On our hand exoskeleton each long finger is strapped under a splint, and a link moves the splint. We need 72 of these a year, worn on skin through 1.5 mm of foam.

The link ends in a fork 6 mm wide with round cheeks of 5 mm radius, on a 4.7 mm barrel. From that pin, the finger's back runs 13 mm below, foam included. It is straight from 22 mm behind the pin to 2 mm ahead, then bends down by 37 degrees on a radius of about 25 mm, and runs straight again.

Two straps hold the finger: one 14 mm wide behind the pin, and one 17 mm wide centred 31 mm ahead of the pin and 23 mm below it. The finger is 18 mm thick at the base and 16 mm near the tip. Leave the fingertip bare.

With the hand closed the tip strap sees 14 N, and the link swings through some 80 degrees.

The splint is a blade that follows the finger, with a post up to the link. The blade is 12 mm wide, narrower than the finger, so the straps pull down on flesh at both sides. Its top lies 7.5 mm below the pin, which lets the link's 5 mm cheeks swing over it.

Just ahead of the post, 14 N acts on an arm of about 26 mm. A blade 4 mm thick has 32 mm³ there, so it sees 11.4 MPa. The moment fades towards the tip, and the straight end thins from below by 4 degrees to about 2.4 mm.

The post is 5.4 mm thick, for 0.3 mm a side in the fork, and is filleted into the blade.

It is printed solid in PETG on its edge, with support under the post, which would otherwise hang 3.3 mm above the bed. The layers then run from the blade up through the post, where a blade printed flat would split off along a layer. The eye is drilled to 4.8 mm afterwards.

The model, in FreeCAD:

```python
"""Finger splint."""

import math

import FreeCAD as App
import Part
from FreeCAD import Vector

LEAD_IN = 0.3
LEVER_T = 5.4
EYE_D = 4.8
SPLINT_W, SPLINT_TOP, SPLINT_TAIL, SPLINT_POST_R = 12, -7.5, 22, 4
SPLINT_T, SPLINT_TAPER = 4, 4  # thickest under the post; the straight end thins from below, by so many degrees
SPLINT_EDGE, SPLINT_ROOT = 0.8, 2.5
LONG_SPLINT = (2, 30, 41, 22)


def sin(a):
    return math.sin(math.radians(a))


def cos(a):
    return math.cos(math.radians(a))


def polar(r, angle, centre=(0, 0)):
    """A point at that angle from straight up, towards the first axis."""
    return Vector(centre[0] + r * sin(angle), 0, centre[1] + r * cos(angle))


def arc(r, a0, a1, centre=(0, 0)):
    """Part of a circle, between two angles from straight up."""
    return Part.Arc(*(polar(r, a, centre) for a in (a0, (a0 + a1) / 2, a1))).toShape()


def lines(*points):
    return Part.makePolygon(list(points)).Edges


def prism(edges, width):
    """A side view, extruded evenly to both sides."""
    face = Part.Face(Part.Wire(edges))
    face.translate(Vector(0, -width / 2, 0))
    return face.extrude(Vector(0, width, 0))


def cross_edges(solid, test):
    """The edges across the splint whose middle passes the test."""
    return [e for e in solid.Edges if abs(e.CenterOfMass.y) < 0.1 and test(e.CenterOfMass)]


start, r, angle, straight = LONG_SPLINT
centre = (-start, SPLINT_TOP - r)
r_in = r - SPLINT_T

# the underside leaves the bend early, so that it meets the top at the taper angle
bend_end = polar(r, -angle, centre)
top_end = bend_end + Vector(-cos(angle), 0, -sin(angle)) * straight
taper_start = polar(r_in, SPLINT_TAPER - angle, centre)
taper_length = (straight + r_in * sin(SPLINT_TAPER)) / cos(SPLINT_TAPER)
low_end = taper_start + Vector(-cos(angle - SPLINT_TAPER), 0, -sin(angle - SPLINT_TAPER)) * taper_length

side = [
    arc(r, 0, -angle, centre),
    *lines(bend_end, top_end, low_end, taper_start),
    arc(r_in, SPLINT_TAPER - angle, 0, centre),
    *lines(
        polar(r_in, 0, centre),
        Vector(SPLINT_TAIL, 0, SPLINT_TOP - SPLINT_T),
        Vector(SPLINT_TAIL, 0, SPLINT_TOP),
        polar(r, 0, centre),
    ),
]
splint = prism(side, SPLINT_W)
splint = splint.makeFillet(SPLINT_EDGE, cross_edges(splint, lambda c: c.x < -30))

post = prism(
    [
        Part.Arc(Vector(-SPLINT_POST_R, 0, 0), Vector(0, 0, SPLINT_POST_R), Vector(SPLINT_POST_R, 0, 0)).toShape(),
        *lines(
            Vector(SPLINT_POST_R, 0, 0),
            Vector(SPLINT_POST_R + 0.2, 0, SPLINT_TOP - 1),
            Vector(-SPLINT_POST_R - 1, 0, SPLINT_TOP - 1),
            Vector(-SPLINT_POST_R, 0, 0),
        ),
    ],
    LEVER_T,
)
# a strip just under the splint's top, for the root fillets to run out on
foot = prism(
    [
        arc(r, -25, 0, centre),
        *lines(
            polar(r, 0, centre),
            Vector(10, 0, SPLINT_TOP),
            Vector(10, 0, SPLINT_TOP - 1.5),
            polar(r - 1.5, 0, centre),
        ),
        arc(r - 1.5, 0, -25, centre),
        *lines(polar(r - 1.5, -25, centre), polar(r, -25, centre)),
    ],
    LEVER_T,
)
post = post.fuse(foot).removeSplitter()
post = post.makeFillet(SPLINT_ROOT, cross_edges(post, lambda c: 3 < abs(c.x) < 6 and abs(c.z - SPLINT_TOP) < 0.5))

part = splint.fuse(post).removeSplitter()

# the eye, with a lead-in on the +y side
along_y = Vector(0, 1, 0)
part = part.cut(Part.makeCylinder(EYE_D / 2, LEVER_T + 2, Vector(0, -LEVER_T / 2 - 1, 0), along_y))
part = part.cut(
    Part.makeCone(EYE_D / 2, EYE_D / 2 + 2 * LEAD_IN, 2 * LEAD_IN, Vector(0, LEVER_T / 2 - LEAD_IN, 0), along_y)
)

result = part.removeSplitter()
Part.show(result)
```
